- Grips one blade of a C20 plug inside a mains outlet; carries up to 16 A. 240,000 a year.
- Datum: the outlet's rear plane, on the blade's axis.
- Blade: 2 thick, 6 wide, entering through a slot 2.4 wide, 21.5 ahead of the datum.
- Pocket: 7.1 across the blade's thickness and 7.4 along its width, open at the datum and 19 deep. Live metal stays 5 or more behind the outlet's face.
- Joint: a flat copper toe, 4.4 wide, lies behind the datum and ends 9.7 from the axis, along the blade's width. The joint may not rely on solder, and its heat may not soften the spring.
- Outside the pocket, a wall stands 3.5 to one side of the axis.
- Three contacts together hold a plug with at least 10 N and let it go below 60 N.

It must be spring and conductor in one, so it is stamped from 0.6 phosphor bronze, bent to a U, and tinned after welding.

The two leaves are 6.4 wide. They close to 0.5 at the throat, so a 2 mm blade spreads each by 0.75. With a rigid heel that gives 16 N a leaf, with a free one 8; I take 10, to be tested. The stress is then 10 x 12.2 / 0.384 mm³ = 318 MPa. Three contacts hold with 6 x 10 x 0.3 = 18 N.

Beyond the throat the leaves flare to 3.4, wider than the slot, so the blade always lands inside. Their tips end 6.6 behind the face. The heel is 6.8 wide and centres itself in the pocket.

A tail of 6 x 5.5 takes the spot weld. A neck 3.2 wide and 1 long keeps the weld's heat away from the leaves, and the tail bears on the outlet's back.

CAD program (OpenSCAD, mm):

```openscad
// Contact. z = 0 is the rear of heel and tail, 0.6 behind the brief's datum; z runs toward the outlet's face.

$fn = 96;
eps = 0.01;

LEAF_T = 0.6;
LEAF_W = 6.4;
LEAF_R = 1.2;
// between the leaves' middle planes, at their corners
HEEL = 7.1;
THROAT = 0.9;
TIP = 3.9;
THROAT_Z = 12.5;
TIP_Z = 15.3;
// the tail takes the weld, clear of the spring, and bears on the outlet's back
TAIL_W = 6;
TAIL_L = 5.5;
NECK_W = 3.2;
NECK_L = 1;
TAIL_END = LEAF_W / 2 + NECK_L + TAIL_L;
LEAF_LINE = [
    [-TIP / 2, TIP_Z],
    [-THROAT / 2, THROAT_Z],
    [-HEEL / 2, LEAF_T / 2],
    [HEEL / 2, LEAF_T / 2],
    [THROAT / 2, THROAT_Z],
    [TIP / 2, TIP_Z]
];

function normal(heading) = [-sin(heading), cos(heading)];

// Points and normals along the arc that rounds a corner of a middle line.
function bend(corner, from, to, radius) =
    let (
        a = normal(from),
        b = normal(to),
        side = sign(to - from),
        centre = corner + side * radius * (a + b) / (1 + a * b),
        steps = ceil($fn * abs(to - from) / 360)
    )
    [for (i = [0:steps])
        let (n = normal(from + (to - from) * i / steps))
        [centre - side * radius * n, n]];

// The outline of a strip along a middle line, with a radius on the inside of its bends.
function strip_outline(line, thickness, radius) =
    let (
        last = len(line) - 1,
        headings = [for (i = [0:last - 1])
            let (d = line[i + 1] - line[i]) atan2(d[1], d[0])],
        middle = [
            [line[0], normal(headings[0])],
            for (i = [1:last - 1])
                each bend(line[i], headings[i - 1], headings[i], radius + thickness / 2),
            [line[last], normal(headings[last - 1])]
        ],
        left = [for (m = middle) m[0] + m[1] * thickness / 2],
        right = [for (i = [len(middle) - 1:-1:0])
            middle[i][0] - middle[i][1] * thickness / 2]
    )
    concat(left, right);

module leaves() {
    rotate([90, 0, 0])
        linear_extrude(LEAF_W, center = true)
            polygon(strip_outline(LEAF_LINE, LEAF_T, LEAF_R));
}

module tail() {
    linear_extrude(LEAF_T) {
        translate([-TAIL_W / 2, -TAIL_END])
            square([TAIL_W, TAIL_L]);
        // neck, run into the heel
        translate([-NECK_W / 2, -TAIL_END])
            square([NECK_W, TAIL_L + NECK_L + eps]);
    }
}

union() {
    leaves();
    tail();
}
```
